- The straight part of a robot's upper arm, between two turned aluminium ends. Datum: the shoulder-side end's shoulder.
- Each end has a spigot, 82.5 mm across and 32 long, behind a 90 mm shoulder. The shoulders face each other 349 mm apart.
- Each spigot has a 3.03 mm radial hole, 16 mm from its shoulder. Both holes must line up, as they set the arm's twist.
- Bending: 190 N m steady at mid-length, 433 peak. Twist: at most 433 N m.
- The tool is about 1 m beyond; this part may add at most 2 mm of sag there.
- Power and control leads pass inside.
- Outdoors. 20 a year.

Stiffness decides here, so the metal belongs as far out as the 90 mm shoulders allow. Drawn 6061-T6 tube, 90 × 4, has a second moment of area of 1.0 million mm⁴. The slope is 190,000 × 349 / (69,000 × 1.0 million) = 0.001 rad, about 1 mm at the tool.

The tube is faced to 349 mm. Its drawn bore of 82 mm is not true enough for a glued joint, so each end is bored to 82.6 mm, 33 deep. That leaves 0.05 mm for glue all round and a 3.7 mm wall. Peak bending there is 433,000 / 20,800 = 21 MPa. Full twist shears each 32 mm lap by 1.3 MPa.

Two 2.98 mm holes in one line grip dowels, which set the twist before the glue cures.

The part in CadQuery (millimetres):

```python
"""Upper arm tube."""

import cadquery as cq

UPPER_ARM = 612
UPPER_D = 90
UPPER_T = 4
LAP = 32
LAP_STOCK = 0.3
PIN_D = 3
PIN_TIGHT = PIN_D - 0.02
LARGE_NECK_X = 89
MEDIUM_NECK_X = 72
SHOULDER_BELL = 66
ELBOW_BELL = 36
UPPER_TUBE_L = UPPER_ARM - LARGE_NECK_X - MEDIUM_NECK_X - SHOULDER_BELL - ELBOW_BELL


def lap_r(d, t):
    """The bore in a link tube's end."""
    return d / 2 - t + LAP_STOCK


def link_section(d, t, length):
    lap = [(lap_r(d, t), 0), (lap_r(d, t), LAP + 1), (d / 2 - t, LAP + 2)]
    return [(d / 2, 0), (d / 2, length), *[(r, length - z) for r, z in lap], *lap[::-1]]


d = UPPER_D
t = UPPER_T
length = UPPER_TUBE_L

link_pins = (
    cq.Workplane("YZ", origin=(-d / 2, 0, 0))
    .pushPoints([(0, LAP / 2), (0, length - LAP / 2)])
    .circle(PIN_TIGHT / 2)
    .extrude(t + 1)
)

tube = (
    cq.Workplane("XZ")
    .polyline(link_section(d, t, length))
    .close()
    .revolve(360, (0, 0, 0), (0, 1, 0))
    .cut(link_pins)
)

result = tube
```
